Under an indoor robot's base plate, two 50 W braking resistors and a floor sensor need a cover on each side of the battery channel. Design that cover; 120 are needed a year.

Datum: x and y from the robot's middle, depth down from the plate's underside.

- Threaded M5 holes in the plate: (125, ±170) and (200, ±170).
- Resistors: at (165, ±60), 15 mm deep.
- The battery channel's side wall stands at x = 95. It starts 4 mm below the plate, is flat to a depth of 63 mm and rounds into the channel's bottom at 67 mm.
- The sensor looks out sideways at x = 225, y = 0, depth 17, through an opening of 26 × 14 mm with 3 mm corners.
- The floor is 175 mm below the plate; keep 90 mm clear of it.
- Steered wheels sweep past both ends. Stay within y = ±154 deeper than 20 mm, and within ±175 from 5 to 20 mm.
- Load: its own weight, the sensor and knocks from debris. Dry, indoors.

The cover carries almost nothing but must fit between the channel and two turning wheels. One 2 mm sheet of 5052-H32, laser-cut and folded with 2 mm inside radii, does it without a tool.

The cover's bottom lies 65 mm below the plate, which leaves 110 mm to the ground. Both ends rise at 71° instead of upright. This makes the cover shortest at the bottom, where the wheels reach furthest in; at a depth of 20 mm its ends are 150 mm from the middle. Each end folds flat into a 20 mm tab with two 5.5 mm holes, and the slope leaves a driver free access from below.

The outer wall is a trapezoid that follows the sloping ends. It stops 1 mm short of the plate, so that the tabs seat first. It carries the sensor's opening. The inboard side has no wall: the battery channel closes it, with a gap of 0.5 mm that widens to 1 mm at the bottom edge, beside the channel's bend. Above the channel's wall, a slot of 4 mm stays open into the channel.

CAD program (CadQuery, mm):

```python
"""Side box. x and y are the brief's; z = 0 is the cover's underside, 65 mm below the plate, and z points up.
PLATE_Z, BOX_Z and DROP_Z are heights from the floor."""

import math
import cadquery as cq

SHEET = 2  # thickness, and inside radius of the bends
CLEAR = {3: 3.4, 4: 4.5, 5: 5.5, 6: 6.6}  # ISO 273, medium
PLATE_Z = 175
TUNNEL_W = 190
BOX_Z, BOX_X, BOX_HALF, BOX_LEAN, BOX_TAB = 110, 225, 132, 71, 20
BOX_HOLES = [(x, y) for x in (125, 200) for y in (-170, 170)]
DROP_W = 26
DROP_H = 14
DROP_Z = 158

inner, outer, lean = TUNNEL_W / 2 + 0.5, BOX_X - 2 * SHEET, math.radians(BOX_LEAN)
height = PLATE_Z - BOX_Z
slope = (height - SHEET - 3 * SHEET * (1 - math.cos(lean))) / math.sin(lean)
face = height - 2 * SHEET - 1
spread = face / math.tan(lean) + SHEET

# Run and rise of the leaning ends, and of a bend per mm of radius
run, rise = slope * math.cos(lean), slope * math.sin(lean)
bend_run, bend_rise = math.sin(lean), 1 - math.cos(lean)

# Floor, leaning ends and their tabs
ends = (
    cq.Workplane("YZ", origin=(inner, 0, 0))
    .moveTo(0, 0)
    .lineTo(BOX_HALF, 0)
    .tangentArcPoint((2 * SHEET * bend_run, 2 * SHEET * bend_rise))
    .line(run, rise)
    .tangentArcPoint((SHEET * bend_run, SHEET * bend_rise))
    .line(BOX_TAB, 0)
    .line(0, SHEET)
    .line(-BOX_TAB, 0)
    .tangentArcPoint((-2 * SHEET * bend_run, -2 * SHEET * bend_rise))
    .line(-run, -rise)
    .tangentArcPoint((-SHEET * bend_run, -SHEET * bend_rise))
    .lineTo(0, SHEET)
    .close()
    .extrude(outer - inner)
    .mirror("XZ", union=True)
)

# Floor and upright side, with the bend between them
side = (
    cq.Workplane("XZ")
    .moveTo(inner, 0)
    .lineTo(outer, 0)
    .tangentArcPoint((2 * SHEET, 2 * SHEET))
    .line(0, face)
    .line(-SHEET, 0)
    .line(0, -face)
    .tangentArcPoint((-SHEET, -SHEET))
    .lineTo(inner, SHEET)
    .close()
    .extrude(BOX_HALF, both=True)
)

# The upright side widens toward the top to cover the leaning ends
cheek = (
    cq.Workplane("YZ", origin=(BOX_X - SHEET, 0, 2 * SHEET))
    .polyline([(-BOX_HALF, 0), (BOX_HALF, 0), (BOX_HALF + spread, face), (-BOX_HALF - spread, face)])
    .close()
    .extrude(SHEET)
)

holes = (
    cq.Workplane("XY", origin=(0, 0, height - SHEET))
    .pushPoints(BOX_HOLES)
    .circle(CLEAR[5] / 2)
    .extrude(SHEET)
)

drop_opening = (
    cq.Workplane("YZ", origin=(BOX_X - SHEET, 0, DROP_Z - BOX_Z))
    .rect(DROP_W, DROP_H)
    .extrude(SHEET)
    .edges("|X")
    .fillet(3)
)

result = ends.union(side).union(cheek).cut(holes).cut(drop_opening)
```
